An optical encoder rides on the rear end of a motor shaft at up to 4000 rpm. Design its hollow shaft; 20,000 a year.

z runs rearward from the large end of the motor shaft's taper. The taper is 1:10, 7.6 across at z 0, and ends at z 10 with an M3 thread for a cap screw M3 x 10, whose head is 5.5 across. Two bearings, 10 x 19 x 5, sit at z 1.5 to 6.5 and 7 to 12; their inner rings are glued on and preloaded toward each other. A glass disc, bore 11.6 and 1 thick, has its front face at z 14.55. It is shifted under a microscope until it runs true, then glued. Service must be able to take the encoder off with hand tools, working from the rear only.

All the fits are round and share one axis, so the part is turned from bar. Stainless 303 cuts freely and won't rust in the joint.

It runs from z 1 to 16. The bearing seat is 9.98, with 0.02 for glue, and ends at a 12 collar at z 12 that takes the rear inner ring. A flange 13.8 across carries the disc at 14.55. The spigot behind it is 11.4, so the disc can be moved 0.1 each way to centre it.

Inside, the tapered bore ends at z 11, 1 mm beyond the motor shaft, so the screw always pulls the taper tight. The screw's head sits in a 6 mm bore on a web 2.5 thick.

A 1:10 taper sticks once drawn up. So the hole in the web is an M4 thread: the M3 screw passes through it, and for service an M4 screw turned into it pushes the encoder off.

CAD program (CadQuery, mm):

```python
"""Encoder shaft, built with its front end on z = 0, which is z 1 in the brief.

A name that ends in _AT is a distance behind the motor's mounting face; REAR_AT is the brief's z 0.
"""

import cadquery as cq

FLANGE_T = 5.5
HOUSING_L = 80
REAR_AT = FLANGE_T + HOUSING_L
TAPER = 1 / 10
TAPER_D = 7.6
ENCODER_BEARING = (10, 19, 5)  # 6800
BASE_AT = 86
BASE_LIP = 1
SHIM = (16.5, 18.9, 0.5)  # between the outer rings
BEARING_SINK = 0.2
BOND_PLAY = 0.02
BASE_L = BASE_LIP + 2 * ENCODER_BEARING[2] + SHIM[2] + BEARING_SINK
HUB_AT, HUB_COLLAR_D, HUB_FLANGE_D, HUB_FLANGE_T = 86.5, 12, 13.8, 1.1
HUB_END_AT, HUB_SEAT_AT, HUB_WEB, HUB_BORE_D = 101.5, 99, 2.5, 6
JACK = 4  # an M4 screw in the web pushes the encoder off its taper
DISC_ID = 11.6
DISC_PLAY, SENSOR_H, OPTICAL_GAP = 0.2, 0.9, 0.65  # the play is room to centre the disc's pattern; narrow bearings and the array's solder take from the gap
DETECTOR_T = 0.8
DUST_AT = BASE_AT + BASE_L
DISC_AT = DUST_AT + DETECTOR_T + SENSOR_H + OPTICAL_GAP


def taper_radius(at):
    return (TAPER_D - (at - REAR_AT) * TAPER) / 2


def hub_outside():
    """The encoder shaft from front to rear: (radius, z)."""
    seat, spigot, disc = (ENCODER_BEARING[0] - BOND_PLAY) / 2, (DISC_ID - DISC_PLAY) / 2, DISC_AT - HUB_AT
    collar, flange, end = DUST_AT - BEARING_SINK - HUB_AT, disc - HUB_FLANGE_T, HUB_END_AT - HUB_AT
    return [(seat - 0.3, 0), (seat, 0.3), (seat, collar), (HUB_COLLAR_D / 2, collar), (HUB_COLLAR_D / 2, flange), (HUB_FLANGE_D / 2, flange),
            (HUB_FLANGE_D / 2, disc), (spigot, disc), (spigot, end - 0.3), (spigot - 0.3, end)]


seat, end = HUB_SEAT_AT - HUB_AT, HUB_END_AT - HUB_AT
floor = seat - HUB_WEB
hub = (
    cq.Workplane("XZ")
    .polyline([*hub_outside(), (HUB_BORE_D / 2, end), (HUB_BORE_D / 2, seat), (JACK / 2, seat), (JACK / 2, floor),
               (taper_radius(HUB_AT + floor), floor), (taper_radius(HUB_AT + 0.3), 0.3), (taper_radius(HUB_AT) + 0.3, 0)])
    .close()
    .revolve(360, (0, 0, 0), (0, 1, 0))
)

result = hub
```
